The turning member of a motor's holding brake, squeezed between a fixed plate and a sprung one.
- Datum: the fixed plate's face, on the axis, rearward positive. When squeezed, the sprung plate's face is at 11.
- Two friction rings, 118 x 90 x 2.5, are bonded on, one to each side.
- It slides on a steel hub at 0.2 to 30.2: 22 teeth, module 2, 20°, 48 across the tips and 39 across the roots. For play, the hub's teeth are 0.15 thinner than nominal at the pitch circle.
- Behind it: the sprung plate's bore is 60, from 11 to 20.8; a magnet with a bore of 54 starts at 21.1. Released, the disc may float back by 0.3.
- 125 Nm at most. It turns with the rotor at 3,000 rpm, so inertia counts.
- 3,000 a year.

Two rings of 2.5 in a space of 11 leave 6 for the carrier. I make it of 6061-T6: the web weighs 0.14 kg and adds about 3 kg cm², where steel would add nearly 9.

Aluminium teeth need length. A boss extends the toothed bore to 17 mm, into the sprung plate's bore. At 57 across it clears that bore by 1.5 a side and leaves 4.2 of wall outside the tooth roots. It ends 1.6 short of the magnet, and 1.3 short when the disc floats back.

At 22 mm radius 125 Nm is 5,700 N. Over 22 teeth, 17 long and 3.3 deep in mesh, that presses with 4.6 MPa; if only a quarter of them bear, it is still under 20.

The disc is turned from tube, and all inner teeth are broached in one pass. The bore's ends are chamfered by 0.6.

The model, in FreeCAD:

```python
"""Brake disc. Its z = 0 is the web's front face, 2.5 behind the fixed plate's face when squeezed; z points rearward."""

from math import acos, cos, degrees, radians, sin, tan
import FreeCAD as App
import Part
from FreeCAD import Vector

LINING_D = 118
CARRIER_T = 6
DISC_HUB_D = 57
DISC_L = 17
MODULE = 2
TEETH = 22


def polar(r, angle):
    return Vector(r * cos(radians(angle)), r * sin(radians(angle)), 0)


def section(points):
    """Half a section of (radius, z), to be revolved about Z."""
    corners = [Vector(r, 0, z) for r, z in points]
    return Part.Face(Part.makePolygon(corners + corners[:1]))


def tooth_flank(backlash, radii):
    """(radius, half angle) along an involute flank of 20 degrees."""
    base = MODULE * TEETH / 2 * cos(radians(20))
    involute = lambda angle: degrees(tan(angle) - angle)
    return [(r, 90 / TEETH - degrees(backlash / (MODULE * TEETH)) + involute(radians(20)) - involute(acos(min(base / r, 1)))) for r in radii]


def spline(points):
    curve = Part.BSplineCurve()
    curve.interpolate(points)
    return curve.toShape()


def toothed_outline(flank):
    edges = []
    for k in range(TEETH):
        a, b = k * 360 / TEETH, (k + 1) * 360 / TEETH
        (root, at_root), (tip, at_tip) = flank[0], flank[-1]
        edges.append(spline([polar(r, a - half) for r, half in flank]))
        edges.append(Part.Arc(polar(tip, a - at_tip), polar(tip, a), polar(tip, a + at_tip)).toShape())
        edges.append(spline([polar(r, a + half) for r, half in flank[::-1]]))
        edges.append(Part.Arc(polar(root, a + at_root), polar(root, (a + b) / 2), polar(root, b - at_root)).toShape())
    return Part.Face(Part.Wire(edges))


PITCH_R = MODULE * TEETH / 2
DISC_FLANK = tooth_flank(0, [PITCH_R + MODULE * k for k in (-0.65, -0.3, 0.1, 0.6, 1.15)])
DISC_BORE = 2 * DISC_FLANK[0][0]
DISC_OUTSIDE = [(DISC_HUB_D / 2 - 0.5, DISC_L), (DISC_HUB_D / 2, DISC_L - 0.5), (DISC_HUB_D / 2, CARRIER_T), (LINING_D / 2, CARRIER_T), (LINING_D / 2, 0)]

disc = section([(DISC_BORE / 2 + 0.6, 0), (DISC_BORE / 2, 0.6), (DISC_BORE / 2, DISC_L - 0.6), (DISC_BORE / 2 + 0.6, DISC_L), *DISC_OUTSIDE]).revolve(Vector(0, 0, 0), Vector(0, 0, 1), 360)
teeth = toothed_outline([(DISC_BORE / 2 - 0.3, DISC_FLANK[0][1]), *DISC_FLANK]).extrude(Vector(0, 0, DISC_L))

result = disc.cut(teeth).removeSplitter()
Part.show(result)
```
